A servo's output member takes 0.196 N·m at stall, which the controller cuts to a third after a second, 0.066 N·m in running and a 20 N side pull from the horn (heights in mm from the underside of its wheel). A 10-tooth pinion of module 0.3, 3.82 across and 5.85 away, drives it at 2.8 : 1 up to height 3.8; a 1.4 sensor shaft enters from below, round to 2.4 and then with a flat 0.4 from its axis up to 4.9; a 5 × 8 × 2 bearing starts at 4.3, and a horn with a 25-tooth, 4.9 spline and a 2 mm self-tapping screw sits from 7.35 to 10.15. Fixed ribs must stop it at ±95°, reaching in to radius 4.57 from −1.95 upward and to 4.15 above 4.0, within a room of radius 4.85, or 4.65 from 4.3 to its roof at 4.7; 50,000 are needed a year.

Wheel, stop, journal and spline are one PA6 moulding, so the horn's torque crosses no joint.

The wheel has 28 teeth and is 9.0 across. Its underside is cored 2.6 deep, which leaves about 1.0 of wall at both hub and rim, so they cool evenly. Six spokes of 0.6 cross the core and keep the tooth load from tilting the rim.

The teeth are the weak spot. At stall a single tooth carries about 46 N, which puts some 90 MPa on its root, and PA6 yields at 80 dry and 45 damp; the teeth then bend onto the next pair. Stall must therefore stay momentary: the controller's cut to a third after a second is needed, and brings the root down to about 30 MPa.

The stop lug is 30° wide, on the side that never meets the pinion. Beside the teeth it overlaps the ribs by only about 0.2, so it hangs 1.95 below the wheel for height, and a nib on top meets the part of the ribs that reaches further in.

A 4.98 journal is a push fit in the bearing. The lower bore runs round on the sensor shaft to steady the gear; above it, a D-shaped bore grips the flat with 0.03 of interference, so the sensor follows without play. The horn's screw forms its thread in a 1.6 hole, 4.5 deep.

CAD program (build123d, mm):

```python
"""Output gear."""

import math
from collections import namedtuple
from build123d import *

snug = 0.02
free_play = 0.1
tight = 0.03
end_float = 0.15
case_h = 25.5
draft_angle = 0.5
plate_t = 1.05
deck_z = 13.8  # the floor under the gear train; like case_h and spline_top, measured from the case's underside
lead_in = 0.15
centres, motor_centres = 5.85, 5.8
Stage = namedtuple("Stage", "centres module pinion_teeth pinion_shift pinion_d wheel_teeth wheel_shift wheel_d face")
stage_1 = Stage(motor_centres, 0.195, 9, 0.85, 2.38, 51, -1.1, 10.0, 0.55)
stage_2 = Stage(centres, 0.23, 10, 0.72, 3.0, 40, -0.26, 9.62, 0.85)
stage_3 = Stage(centres, 0.245, 11, 0.92, 3.5, 35, 0.06, 9.2, 2.1)
stage_4 = Stage(centres, 0.3, 10, 0.4, 3.82, 28, 0.15, 9.0, 3.8)
blended_stages = (stage_1, stage_2)  # their wheels' gaps are wide at the foot, and their teeth are loaded most often
pressure_angle, backlash = 20, 0.02  # with the play of the bores, under 2 degrees at the output
tip_room, root_round = 0.07, 0.35  # the round of the roots is in modules
gear_gap, thrust_h = 0.25, 0.05  # overlapping wheels stay apart when a gear lifts by the end float
gate_room = 0.4
gear_1_z = deck_z + free_play
gear_2_z = gear_1_z + stage_1.face + gear_gap
gear_3_z = gear_2_z + stage_2.face + gear_gap
output_z = gear_3_z + stage_3.face + gear_gap
spline_d, spline_root_d, spline_teeth = 4.9, 4.45, 25  # 25-tooth micro horn spline
spline_top = 28.3
horn_hole_d, horn_hole_l = 1.6, 4.5  # for a 2 mm thread-forming horn screw
bearing_bore = 5.0
bearing_w = 2.0
inner_ring_od = 5.8
bearing_z = case_h - plate_t - bearing_w
output_face = stage_4.face + 0.3  # the wheel stands over its pinion
core_in_r, core_out_r, core_depth = 1.7, 2.8, 2.6
spokes, spoke_t = 6, 0.6
sweep_r = 4.85  # room of the stop lug and of gear 2 in the top case
lug_in_r, lug_half_angle, lug_play = 3.4, 15, 0.07
lug_r, lug_drop = sweep_r - lug_play, output_z - gear_3_z - gate_room
ledge_r = 4.15
recess_r, recess_z = 4.65, bearing_z + 0.4  # round the mouth of the bearing pocket, for the nib on the lug
pot_shaft_d, pot_flat = 1.4, 0.4  # the flat lies pot_flat from the axis
pot_journal_l, pot_key_l = 2.4, 2.5  # in the output gear: the full round, then the flat
on_floor = (Align.CENTER, Align.CENTER, Align.MIN)
lean = math.tan(math.radians(draft_angle))


def level(z):
    return Plane.XY.offset(z)


def polar(r, angle):
    return r * math.cos(math.radians(angle)), r * math.sin(math.radians(angle))


def sector(z, r_in, r_out, middle, half_angle, centre=(0, 0)):
    """A piece of a ring at height z."""
    with BuildSketch(Plane((*centre, z))) as piece:
        with BuildLine():
            outer = CenterArc((0, 0), r_out, middle - half_angle, 2 * half_angle)
            inner = CenterArc((0, 0), r_in, middle - half_angle, 2 * half_angle)
            Line(outer @ 0, inner @ 0)
            Line(outer @ 1, inner @ 1)
        make_face()
    return piece.sketch


def root_radius(stage, mate_d):
    return stage.centres - mate_d / 2 - tip_room


def tooth_ring(z, stage, teeth, shift, tip_d, mate_d, thinning, first, arcs, blended=False):
    """Involute teeth at height z, each flank of so many arcs, with round roots that clear the mate's tips; the first tooth points along the angle first.

    Blended roots run into the flanks without a corner, and lie a little deeper.
    """
    alpha = math.radians(pressure_angle)
    base_r, tip_r, root_r = stage.module * teeth / 2 * math.cos(alpha), tip_d / 2, root_radius(stage, mate_d)
    foot_r = root_r + root_round * stage.module
    involute = lambda a: math.tan(a) - a
    at_base = (math.pi / 2 + 2 * shift * math.tan(alpha) - thinning / stage.module) / teeth + involute(alpha)
    half = lambda r: math.degrees(at_base - involute(math.acos(min(base_r / r, 1))))
    start_r = max(base_r, foot_r)
    foot_slope = math.degrees(math.acos(base_r / start_r))
    radii = [start_r + (k / (2 * arcs)) ** 1.3 * (tip_r - start_r) for k in range(2 * arcs + 1)]
    step = 360 / teeth
    with BuildSketch(level(z)) as ring:
        with BuildLine():
            for k in range(teeth):
                mid = first + k * step
                for side in (-1, 1):
                    for n in range(arcs):
                        ThreePointArc(*[polar(r, mid + side * half(r)) for r in radii[2 * n:2 * n + 3]])
                    if foot_r < base_r:
                        Line(polar(foot_r, mid + side * half(foot_r)), polar(base_r, mid + side * half(base_r)))
                ThreePointArc(*[polar(tip_r, mid + side * half(tip_r)) for side in (-1, 0, 1)])
                foot, next_foot = polar(foot_r, mid + half(foot_r)), polar(foot_r, mid + step - half(foot_r))
                if blended:
                    TangentArc(foot, next_foot, tangent=polar(-1, mid + half(foot_r) - foot_slope))
                else:
                    ThreePointArc(foot, polar(root_r, mid + step / 2), next_foot)
        make_face()
    return ring.sketch


def wheel_outline(stage):
    """A stage's wheel, with a gap on +X. It carries the backlash."""
    return tooth_ring(0, stage, stage.wheel_teeth, stage.wheel_shift, stage.wheel_d, stage.pinion_d, backlash, 180 / stage.wheel_teeth, 1, stage in blended_stages)


seat_z, spline_z, top_z = bearing_z - end_float - output_z, case_h - output_z, spline_top - output_z
with BuildPart() as gear:
    extrude(wheel_outline(stage_4), amount=output_face)
    # Above the pinion the teeth are cut back, to pass the ledges of the stop ribs
    with BuildSketch(level(stage_4.face)):
        Circle(lug_r)
        Circle(ledge_r - lug_play, mode=Mode.SUBTRACT)
    extrude(amount=output_face - stage_4.face, mode=Mode.SUBTRACT)
    # Stop lug, on the side that never meets the pinion; its nib rises beside the bearing
    lug = sector(0, lug_in_r, lug_r + lean * output_face, 180, lug_half_angle)
    extrude(lug, amount=output_face, taper=draft_angle)
    extrude(lug, amount=-lug_drop)
    nib = sector(0, ledge_r - lug_play, recess_r - lug_play + lean * output_face, 180, lug_half_angle)
    extrude(nib, amount=recess_z - end_float - thrust_h - output_z, taper=draft_angle)
    # Shoulder, and a journal that is a push fit in the bearing
    Cylinder(inner_ring_od / 2, seat_z, align=on_floor)
    Cylinder((bearing_bore - snug) / 2, spline_z, align=on_floor)
    # Spline, with a lead-in for the horn
    with BuildSketch(level(spline_z)):
        step = 360 / spline_teeth
        Polygon(*[polar(d / 2, (k + part) * step) for k in range(spline_teeth)
                  for d, part in ((spline_root_d, -0.38), (spline_d, -0.14), (spline_d, 0.14), (spline_root_d, 0.38))], align=None)
    extrude(amount=top_z - spline_z)
    with BuildSketch(Plane.XZ):
        Polygon((spline_d / 2 - 0.15, top_z), (spline_d / 2 + 0.1, top_z - 0.25), (spline_d / 2 + 0.1, top_z), align=None)
    revolve(axis=Axis.Z, mode=Mode.SUBTRACT)
    with Locations((0, 0, top_z)):
        CounterSinkHole(horn_hole_d / 2, horn_hole_d / 2 + 0.25, horn_hole_l, 90)
    # Cored from below, round the hub
    with BuildSketch(Plane.XZ):
        Polygon((core_in_r, 0), (core_out_r, 0), (core_out_r - 0.1, core_depth), (core_in_r + 0.1, core_depth), align=None)
    revolve(axis=Axis.Z, mode=Mode.SUBTRACT)
    # Spokes tie the rim to the hub, so that the mesh doesn't tilt the lug off its stop or into the wall
    with BuildSketch(Plane((0, 0, core_depth), x_dir=(1, 0, 0), z_dir=(0, 0, -1))):
        with PolarLocations((core_in_r + core_out_r) / 2, spokes):
            Rectangle(core_out_r - core_in_r + spoke_t, spoke_t)
    extrude(amount=core_depth, taper=draft_angle)
    # The round of the bore steadies the gear on the potentiometer's shaft; the D is tight on its flat, and the floor stops on its end
    with Locations(Plane((0, 0, 0), z_dir=(0, 0, -1))):
        CounterSinkHole((pot_shaft_d + snug) / 2, pot_shaft_d / 2 + lead_in, pot_journal_l + end_float, 90)
    with BuildSketch():
        Circle((pot_shaft_d - tight) / 2)
        with Locations((pot_flat - tight / 2, 0)):
            Rectangle(1, 2, align=(Align.MIN, Align.CENTER), mode=Mode.SUBTRACT)
    extrude(amount=pot_journal_l + pot_key_l, mode=Mode.SUBTRACT)

result = gear.part
```
